- Carries cables through the middle of a robot joint and turns an encoder ring at its far end in step with the joint's output.
- Datum: shoulder in the output flange; z toward the encoder.
- Flange: bore 15 H7 from z = -4.5 to 0. The tube is bonded there.
- Round it a hollow motor shaft, bore 18 mm, spins at up to 3,030 rpm.
- A plain bush in that shaft, bore 15.08 mm, steadies the tube from z = 109.5 to 117.5.
- Encoder ring: hub bore 14 mm, 8 mm deep, held by a set screw. Its underside must lie at z = 118.5, which sets a 1 mm sensing gap.
- Cable bundle 6.4 mm across.
- A circuit board begins at z = 129.5.
- Load: cable drag only.
- 180 a year, three in each robot.

The load is slight, so position and room decide. The bundle needs an easy bore and the spinning shaft needs clearance. A tube of 16 mm outside and 12 mm inside leaves 1 mm to the shaft all round. That is a stock size in stainless 304, so mainly the ends are turned. This steel is also barely magnetic, which suits a magnetic encoder.

At the flange the tube steps down to 14.96 mm for 4.5 mm. The step meets the shoulder and fixes the length, and the 0.04 mm of play holds the adhesive.

From z = 107.5 it is 14.96 mm again and runs in the bush with 0.12 mm of play. At z = 118.5 it steps to 13.98 mm. The ring sits against this step, so the sensing gap comes from the turned length and needs no setting. The wall is thinnest there, 1 mm. The end, at z = 126.5, stays 3 mm short of the board.

The cables rub on the bore's edge at each end as the joint turns, and a sharp edge can cut their insulation. Both edges are therefore rounded to 0.5 mm. At the encoder end, with the 0.3 mm chamfer outside, that leaves 0.19 mm of flat face.

CAD program (build123d, mm):

```python
"""Large output tube. The brief's datum, the shoulder, lies at z = 1.5 here."""

from build123d import *

SHOULDER_OFFSET = 148.4
FIT = 0.04


class BEARING_6805:
    """Its sizes, the shoulder that meets its inner ring and the ledge that meets its outer."""

    bearing, journal, bearing_d, bearing_wide, shoulder, ledge = "6805", 25, 37, 7, 28.5, 32


class LARGE:
    """J1 to J3. Heights z count toward the encoder."""

    name, size = "Large", 25
    barrel, room, branch, blend, reach = 119, 109, 114, 16, 81
    axis = SHOULDER_OFFSET - reach
    top = axis + 82.2
    cap_deep, cap_edge, sleeve = 24, 3, 62
    socket, spigot, dish, band, radial_screw = 102, 13, 88, 12, (4, 12)
    band_bore = 110.9  # 1% under its seat, where it lies between two shoulders
    land, seal_wide, shaft_seal_wide = 98, 6, 4
    gear, gear_circle, gear_screw, spline, spline_circle, spline_screw, race, cup = 110, 102, (4, 40), 85, 77, (4, 30), 90, 61
    gear_fit = [-0.025, 0.01]  # the housing's bore, K7
    z_spline, z_race, z_brim, z_carrier, z_seat, z_ring = 7, 19, 40, 43, 49, 62
    carrier, carrier_circle, stator, air_gap, rotor_bore = 91, 83.5, 76, 46, 30
    z_stator, z_rotor, z_rear, z_brake = (52, 88), (56, 84), 91, 96
    front, rear, track, seal_d = BEARING_6805, BEARING_6805, 24, 32
    z_front_bearing, z_rear_bearing, shaft_bore, tube, tube_wall = 41, z_brake - rear.bearing_wide, 18, 16, 2
    z_wave, hub, nose, nose_seal = 10.5, 22, 20, 26
    clip_groove, clip_t, clip_edge, clip_d, head_bore = 21, 1.2, 1.7, 28, 34  # DIN 471
    brake, brake_high, brake_circle, brake_screw, encoder = 66, 16, 57, (3, 30), 42
    board, post_circle, posts, post_start, z_board = 104, 96, 4, 45, 131
    rear_angles, lead_angle, lead_circle, lead_d = (15, 115, 195, 285), 25, 74, 2  # one screw is out of step, so the flange fits one way
    ways, tube_plug, branch_plug, window, loop = 14, 22, 30, (112, 64), 30  # the trunk: its sockets' x, where it leaves the barrel (z) and loops (x, radius)
    motor_plug, motor_pitch, motor_deep, encoder_plug, brake_plug = (-21, 29.5), 3.5, 13, (16, -22), (16, -32)  # on the board
    rated, peak, brake_torque, motor_torque = 87, 204, 2.4, 2.0  # the gear's ratings; it bears a mean of 140, which the motor gives
    grams = dict(stator=640, rotor=190, wave=150, flex=150, spline=220, inner=380, outer=440, brake=260, disc=60)


RING_T, RING_HUB, HEAD_T, ENCODER_GAP, BUSH_LONG = 3, 5, 2, 1, 8  # encoder rings, read head, tube bush
DISH_FLOOR = -3
TUBE_STEP = 1


def outline(points, plane=Plane.XY):
    """A polygon. A third number rounds that corner, or chamfers it if negative."""
    with BuildSketch(plane) as sketch:
        Polygon(*[p[:2] for p in points], align=None)
        for x, y, *size in points:
            if size:
                corner = sketch.vertices().sort_by_distance((x, y, 0))[0]
                fillet(corner, size[0]) if size[0] > 0 else chamfer(corner, -size[0])
    return sketch.sketch


def spin(points, mode=Mode.ADD):
    """Revolves a half section, given as (diameter, z), about z."""
    revolve(outline([(d / 2, *rest) for d, *rest in points], Plane.XZ), Axis.Z, mode=mode)


def tube_seats(j):
    """The output tube's diameters in the flange and the bush, and under the encoder ring; z of its shoulder on the flange."""
    return j.tube - TUBE_STEP, j.tube - 2 * TUBE_STEP, j.z_spline - j.shaft_seal_wide - 1.5


def encoder_z(j):
    """Undersides of the motor ring, the read head and the output ring."""
    first = j.z_brake + j.brake_high + ENCODER_GAP
    return first, first + RING_T + ENCODER_GAP, first + RING_T + HEAD_T + 2 * ENCODER_GAP


def shaft_end(j):
    return encoder_z(j)[0] + RING_T + j.clip_t + 0.1 + j.clip_edge


j = LARGE

(seat, ring, shoulder), bore, z = tube_seats(j), j.tube - 2 * j.tube_wall, encoder_z(j)[2]
journal, end = shaft_end(j) - BUSH_LONG - 2, z + RING_T + RING_HUB
with BuildPart() as tube:
    spin([(bore, DISH_FLOOR, 0.5), (seat - FIT, DISH_FLOOR, -0.3), (seat - FIT, shoulder), (j.tube, shoulder), (j.tube, journal), (seat - FIT, journal),
          (seat - FIT, z), (ring - FIT / 2, z), (ring - FIT / 2, end, -0.3), (bore, end, 0.5)])  # the bore's ends are rounded for the cables

result = tube.part
```
